Three half-width electronic units are stacked in a small rack inside a cabinet. Design its corner upright; all four corners should use one piece, which makes 100 a year. Heights are from the floor sheet.

1. The uprights' axes stand 222 mm apart across the front, and the units between them are 200 mm wide.
2. The units' front ears have M5 holes on those axes, at 63, 149, 189, 275, 315 and 363 mm. The ears are 3 mm thick.
3. A 5 mm top plate lies at 385 mm. It and the 3 mm floor sheet each fix to the upright by one M6 screw on its axis.
4. A folded plinth stands between the uprights, with an M5 nut on each axis line at 21.5 mm.
5. The loaded rack weighs about 35 kg and doesn't move in use.

The gap decides the section. With axes 222 mm apart and units 200 mm wide, a 20 mm bar leaves 202 mm, just enough to slide a unit in. Square 6061 bar of 20 mm is sawn to 385 mm and needs no further shaping.

A solid bar takes threads wherever they are wanted. Each end has an M6 thread 11 mm deep. Six M5 threads run through from front to back at the ears' heights, so a 12 mm screw gets 9 mm of grip. A plain 5.5 mm hole crosses at 21.5 mm for the plinth's screw, which ties the foot of the rack square.

The rear uprights don't need the ears' threads, but drilling them everywhere keeps one piece for four corners. Strength is no issue: a quarter of 350 N on the 290 mm² left at the plinth's hole is 0.3 MPa.

The part in FreeCAD (millimetres):

```python
"""Rack upright."""

import FreeCAD as App
import Part
from FreeCAD import Vector

X, Y, Z, ORIGIN = Vector(1, 0, 0), Vector(0, 1, 0), Vector(0, 0, 1), Vector(0, 0, 0)
PITCH = {3: 0.5, 4: 0.7, 5: 0.8, 6: 1, 8: 1.25, 10: 1.5}
CLEAR = {3: 3.4, 4: 4.5, 5: 5.5, 6: 6.6, 8: 9, 10: 11}
RACK_BAR = 20
RACK_H = 385
PLINTH_H = 43
RACK_UNITS = (126, 126, 88)
RACK_LEVELS = [PLINTH_H + sum(RACK_UNITS[:i]) for i in range(len(RACK_UNITS))]
RACK_EAR = 20  # a unit's screws, from its top and bottom


def drill(shape, d, mouths, way, depth):
    return shape.cut([Part.makeCylinder(d / 2, depth, mouth, way) for mouth in mouths])


def tap(shape, size, mouths, way, depth):
    """Blind tapped holes, drilled three pitches deeper."""
    shape = drill(shape, size, mouths, way, depth)
    return drill(shape, size - PITCH[size], mouths, way, depth + 3 * PITCH[size])


def rack_screw_heights():
    return [level + z for level, high in zip(RACK_LEVELS, RACK_UNITS) for z in (RACK_EAR, high - RACK_EAR)]


upright = Part.makeBox(RACK_BAR, RACK_BAR, RACK_H, Vector(-RACK_BAR / 2, -RACK_BAR / 2, 0))
upright = tap(upright, 6, [ORIGIN], Z, 11)
upright = tap(upright, 6, [Vector(0, 0, RACK_H)], Vector(0, 0, -1), 11)
upright = drill(upright, 5, [Vector(0, -RACK_BAR / 2, z) for z in rack_screw_heights()], Y, RACK_BAR)
upright = drill(upright, CLEAR[5], [Vector(-RACK_BAR / 2, 0, PLINTH_H / 2)], X, RACK_BAR)

result = upright
Part.show(result)
```
